We need the fixed track of a table tennis ball feeder. A soft drum of 20 mm radius turns about an upright axis in the middle of a round bowl and rolls 40 mm balls, one behind the other, along your piece into an outlet.

Datum: the drum's axis and the bowl's floor, angles counterclockwise from above. Balls come out of the heap at 300° and leave at 180°. The drum stands from 3 to 37 mm above the floor. The bowl's bore has a radius of 62.5 mm at the floor. Between 180° and 300° it has a bed for your piece, of 63.35 mm radius. Both open upward by 1°, and the bowl is 47 mm deep.

The drum must drive every ball without slipping or marking it, and no ball may catch where the track begins. The drum turns at up to 80 rpm, indoors. 4,000 a year.

To drive a ball, the track must squeeze it against the drum. I set the inner face at a radius of 58.6 mm: less the drum's 20 mm, that leaves 38.6 mm for a 40 mm ball. Rubber takes up its share of the 1.4 mm and grips without marking, so the strip is natural rubber, pressed in a mould.

It is 36 mm high and starts 1 mm above the floor, so it faces the ball's middle at 20 mm. Its back follows the bed's 1° slope, which makes it 4.8 mm thick at the foot and a little more at the top.

Over the last 25° before 300° the face runs out from 58.6 to 62.7 mm. The nose there lies nearly flush with the bowl, so an arriving ball meets a ramp and no step. The back fills the bed and is glued to it all over. The bed's end faces are only 0.85 mm deep, against 4.8 mm of soft rubber, and nothing else stops the strip from coming away inward or upward. So it is the glue that holds it and keeps it from creeping round with the balls; the end faces set its place.

CAD program (FreeCAD, mm):

```python
"""Feed wall, about the drum's axis. The bowl's floor lies at z = -172, not at z = 0."""

import math
import FreeCAD as App
import Part
from FreeCAD import Vector

BALL = 40
THICK = 3
DRAFT = 1
MOUTH_Z = -125
BOWL_R = 62.5
BOWL_FLOOR = -172
FEED_WALL_R, FEED_WALL_SPAN, FEED_RAMP, WALL_BED = 58.6, (180, 300), 25, 0.8  # the gap to the drum is 38.6; the strip lies in a bed, its nose flush with the bowl


def tan(angle):
    return math.tan(math.radians(angle))


def polar(r, angle, z):
    return Vector(r * math.cos(math.radians(angle)), r * math.sin(math.radians(angle)), z)


def bowl_body(wall):
    tip = BOWL_FLOOR - (THICK if wall else 0)
    length = MOUTH_Z - tip
    r = BOWL_R + wall
    return Part.makeCone(r, r + length * tan(DRAFT), length, Vector(0, 0, tip))


def make_feed_wall():
    start, end = FEED_WALL_SPAN

    def round_about(spots):
        return [polar(r, angle, BOWL_FLOOR + 1) for r, angle in spots]

    edges = [
        Part.Arc(*round_about((FEED_WALL_R, a) for a in (start, start + 40, end - FEED_RAMP))).toShape(),
        Part.Arc(*round_about([(FEED_WALL_R, end - FEED_RAMP), ((FEED_WALL_R + BOWL_R) / 2, end - FEED_RAMP / 2), (BOWL_R + 0.2, end)])).toShape(),
        Part.LineSegment(*round_about([(BOWL_R + 0.2, end), (BOWL_R + 2, end)])).toShape(),
        Part.Arc(*round_about((BOWL_R + 2, a) for a in (end, start + 40, start))).toShape(),
        Part.LineSegment(*round_about([(BOWL_R + 2, start), (FEED_WALL_R, start)])).toShape(),
    ]
    wall = Part.Face(Part.Wire(edges)).extrude(Vector(0, 0, BALL - 4))
    return wall.common(bowl_body(WALL_BED))


result = make_feed_wall()
Part.show(result)
```
